- Reinforces a knitted fingertip cap where a thread anchors a soft actuator to the finger.
- Datum: top of the actuator's base at its last chamber, X toward the tip.
- The cap over the actuator's nose has a 10 mm outer radius, centred 2.5 mm below the datum. Its flanks run straight down for 11 mm from there. It is cylindrical from X = 4 to 13 mm and domed beyond.
- The thread runs across at X = 9.25 mm. Two of its legs, 6 mm apart, go down through the nose.
- A rubber grip pad covers the underside, from 19.5 mm below the datum; it must stay uncovered.
- The actuator pushes with up to about 3 N at the fingertip.
- 200 a year, sewn on by hand.

A thread pulled tight would cut into bare knit, so a firmer strip has to spread its force. White webbing, 0.5 mm thick, does it, and black thread shows up on it, which makes the stitches easy to check.

The strip is 7.5 mm wide and lies from X = 5.5 to 13 mm. That centres it on the thread and keeps it off the dome, where a flat strip would pucker.

It goes over the top and 6.5 mm down each straight flank, which takes it past the last stitches, and ends about 10 mm above the grip pad. Along its middle line the length is π × 10.25 + 2 × 6.5 = 45 mm. The blank is a plain rectangle, cut by laser. It needs no forming, as it takes its curve when it is sewn down.

The part in CadQuery (millimetres):

```python
"""Finger tip band."""

import cadquery as cq

NOSE_H, NOSE_R = 7, 9.5  # solid end inside the fingertip pocket
POCKET_T = 0.5
BAND_FROM, BAND_W, BAND_T = 5.5, 7.5, 0.5
BAND_DROP = 6.5  # it ends so far down the pocket's flanks and leaves the pulp free


def make_tip_band():
    """White tape over the nose, sewn to the pocket down both flanks. Its origin is the last slot."""
    top = NOSE_H - NOSE_R
    end = top - BAND_DROP
    inner = NOSE_R + POCKET_T
    outer = inner + BAND_T
    return (
        cq.Workplane("YZ", origin=(BAND_FROM, 0, 0))
        .moveTo(outer, end)
        .lineTo(outer, top)
        .threePointArc((0, top + outer), (-outer, top))
        .lineTo(-outer, end)
        .lineTo(-inner, end)
        .lineTo(-inner, top)
        .threePointArc((0, top + inner), (inner, top))
        .lineTo(inner, end)
        .close()
        .extrude(BAND_W)
    )


result = make_tip_band()
```
